This part is the bone of a toy robot's leg: a crank rocks it, it carries the foot, and it swings the arm above.

Datum: the hip axis and the toy's middle plane.
- Hip: a 3.5 mm steel pin to 23 out; the gearbox ends at 10.1.
- Crank: axis 19 above and 2 behind, with a 4 mm pin at radius 2, from 15.7 to 18.6 out. Its disc ends at 15.7.
- Arm fork: slot 2.8 wide, from 18.9 to 20.9 out. It is driven from a point 29.6 above and 2.5 in front.
- Ankle: 82 below, on a 2 mm pin that turns with the lever. The pin's collar, 3 mm across and 1 thick, ends 35.6 out. The foot leaves 20.6 mm, centred 25.5 out.
- Leg shells clamp on with 2 mm screws 9, 20, 38 and 72 below.
- Stops: 16 to 21 above, two ribs of the torso meet the lever's edges, 5 mm each side of its middle line, 0.2° past the stride.
- Loads: 70 N downward pull; 10 N sideways on the foot, 87.5 below.
- Greased, 75 strokes a minute. 100,000 a year.

Three of the joints slide, so the lever is moulded in acetal, which runs well on steel and, with grease, on plastic pins.

Above the hip, crank disc and fork leave 3.2 mm. A flat plate of 2.5 mm fits between them, with a 4.14 mm slot for the crank pin and a 2.7 mm pin for the fork.

Below the hip, the sideways push would bend a plain plate. Two flanges, 1.5 mm thick, make it a channel, and they deepen from 4.5 mm near the ankle to 9.3 near the hip as the moment grows. At the screw hole 38 mm down, 10 N × 49.5 mm on a section modulus of about 45 mm³ gives 11 MPa. Acetal yields at about 60.

Long hubs at hip and ankle steady the lever on its pins. Their bores have a straight seat in the middle and open toward both ends, so that two core pins can draw. The ankle seat is 0.05 mm under its pin and grips it. Counterbores 1 mm deep key the outer shells at the four screws.

The model, in CadQuery:

```python
"""Right leg lever, drawn as a left one and mirrored.
The origin lies in the toy's middle plane, 96 below the hip axis; +y is behind and +z up."""

from math import atan2, cos, degrees, dist, hypot, radians, sin, tan
import cadquery as cq

PLAY = 0.2
CLEAR = 2.3
BOSS = 4.4
HIP_Z = 96
LEG = 82
ANKLE_Z = HIP_Z - LEG
CRANK = (2, 115)
THROW = 2
ROCKER_PIN = (-2.5, 125.6)
SHAFT = 2
HIP_PIN = 3.5
RUNNING = 0.1
PRESSED = -0.05
PIN_COLLAR = 1
PIN_COLLAR_T = 1
CRANK_PIN = 4
LEVER_X, LEVER_T, LEVER_HALF, LEVER_HEAD, HUB_X = 16, 2.5, 3.9, 5, 10.3  # half its width over the flanges and at the crank
FLANGE_T, FLANGE_HIGH = 1.5, (9.3, 4.5)  # the lever's flanges, at the hip and at the ankle
FOOT_X = 25.5
THIGH_SCREWS, CALF_SCREWS = [(0, 87), (0, 76)], [(0, 58), (0, 24)]
FOOT_RIB = 10.3
ROCKER_X = 18.9


def oblong(u0, u1, v0, v1, r=0):
    return [(u0, v0, r), (u1, v0, r), (u1, v1, r), (u0, v1, r)]


def polar(r, angle, about=(0, 0)):
    return about[0] + r * cos(radians(angle)), about[1] + r * sin(radians(angle))


def bearing(a, b):
    return degrees(atan2(b[1] - a[1], b[0] - a[0]))


def turned(point, angle, about=(0, 0)):
    return (*polar(hypot(point[0] - about[0], point[1] - about[1]), bearing(about, point) + angle, about), *point[2:])


def outline(points):
    """A closed wire on the lever's inner face through points (y, z, corner radius)."""
    corners = []
    for before, here, after in zip(points[-1:] + points[:-1], points, points[1:] + points[:1]):
        way = bearing(before, here)
        turn = (bearing(here, after) - way + 180) % 360 - 180
        run = here[2] * tan(radians(abs(turn) / 2))
        corners.append((polar(-run, way, here), polar(run, way + turn, here)))
    wire = cq.Workplane("YZ", origin=(LEVER_X, 0, 0)).moveTo(*corners[-1][1])
    for start, end in corners:
        wire = wire.lineTo(*start).tangentArcPoint(end, relative=False)
    return wire.close()


def lathe(at, profile):
    """A profile of (x, r) turned about the line along x through at."""
    return cq.Workplane("XZ", origin=(0, *at)).polyline(profile).close().revolve(360, (0, 0), (1, 0))


def peg(at, d, a, b, draft=0):
    """A round of diameter d at a that runs to b, leaning in by draft."""
    return lathe(at, [(a, 0), (a, d / 2), (b, d / 2 - abs(b - a) * tan(radians(draft))), (b, 0)])


def waisted_bore(at, d, middle, seat=2.8):
    """A long hole along x: a straight seat of diameter d, from which both core pins are drafted."""
    half = [(seat / 2, d / 2), (seat / 2 + 14, d / 2 + 14 * tan(radians(0.55))), (seat / 2 + 14, 0)]
    return lathe(at, [(middle - w, r) for w, r in reversed(half)] + [(middle + w, r) for w, r in half])


FOOT_PIN_SEAT, FOOT_PIN_STOP = 5.6, FOOT_RIB - PLAY - PIN_COLLAR_T


def leg_lever():
    """A channel from hip to ankle that deepens with the moment of a sideways pull on the foot.
    Its slot takes the crank's pin, and its own pin works the shoulder's rocker."""
    hip, ankle, outer, (deep, shallow) = (0, HIP_Z), (0, ANKLE_Z), LEVER_X + LEVER_T, FLANGE_HIGH
    slant = lambda points: [turned(p, bearing(hip, CRANK) - 90, hip) for p in points]
    (y, z), reach, half, slot_half = ROCKER_PIN, dist(hip, CRANK), LEVER_HALF + 0.1, (CRANK_PIN + RUNNING) / 2 + 0.02
    blade = [(-half, ANKLE_Z - 3, 2.9), (half, ANKLE_Z - 3, 2.9), (half, HIP_Z - 10, 8), (6.5, HIP_Z, 8),
             *slant([(LEVER_HEAD, HIP_Z + 14, 8), (LEVER_HEAD, HIP_Z + 24, 3)]), (y + 1.9, z + 2.6, 2), (y - 2.6, z + 2.6, 2),
             *slant([(-LEVER_HEAD, HIP_Z + 23, 5), (-LEVER_HEAD, HIP_Z + 14, 8)]), (-6.2, HIP_Z, 8), (-half, HIP_Z - 10, 8)]
    slot = slant(oblong(-slot_half, slot_half, HIP_Z + reach - THROW - slot_half - 0.3, HIP_Z + reach + THROW + slot_half + 0.3, 2))
    screws = THIGH_SCREWS + CALF_SCREWS
    depth = [(outer - 1, ANKLE_Z), (outer + shallow, ANKLE_Z + 0.2), (outer + shallow, ANKLE_Z + 22), (outer + deep, HIP_Z - 8),
             (outer + deep - 2.4, HIP_Z), (outer - 1, HIP_Z + 0.2)]
    flange_y = LEVER_HALF - FLANGE_T / 2
    flanges = (
        cq.Workplane("YZ", origin=(outer - 0.5, 0, 0))
        .pushPoints([(-flange_y, 50), (flange_y, 50)])
        .rect(FLANGE_T, 100)
        .extrude(deep + 1.5, taper=0.55)
        .intersect(cq.Workplane("XZ").polyline(depth).close().extrude(5, both=True))
    )
    return (
        outline(blade)
        .extrude(LEVER_T)
        .cut(outline(slot).extrude(LEVER_T))
        .faces(">X")
        .workplane(origin=(0, 0, 0))
        .pushPoints(screws)
        .cboreHole(CLEAR, BOSS, 1)
        .union(peg(hip, 6.8, LEVER_X + 1, HUB_X, 0.6))
        .union(peg(hip, 6.8, LEVER_X + 1, outer + deep - 2.6, 0.6))
        .union(peg(ankle, 5.2, LEVER_X + 1, FOOT_X - FOOT_RIB + PLAY, 0.55))
        .union(peg(ankle, 5.2, LEVER_X + 1, FOOT_X + FOOT_RIB - PLAY, 0.55))
        .union(peg(ROCKER_PIN, 2.7, outer - 1, ROCKER_X + 2.3, 0.6))
        .union(flanges)
        .cut(waisted_bore(hip, HIP_PIN + RUNNING, LEVER_X + LEVER_T / 2))
        # the seat of the foot pin, and the recess of its collar
        .cut(waisted_bore(ankle, SHAFT + PRESSED, FOOT_X, FOOT_PIN_SEAT))
        .cut(peg(ankle, SHAFT + PIN_COLLAR + RUNNING, FOOT_X + FOOT_PIN_STOP, FOOT_X + FOOT_RIB + 1))
    )


result = leg_lever().mirror("YZ")
```
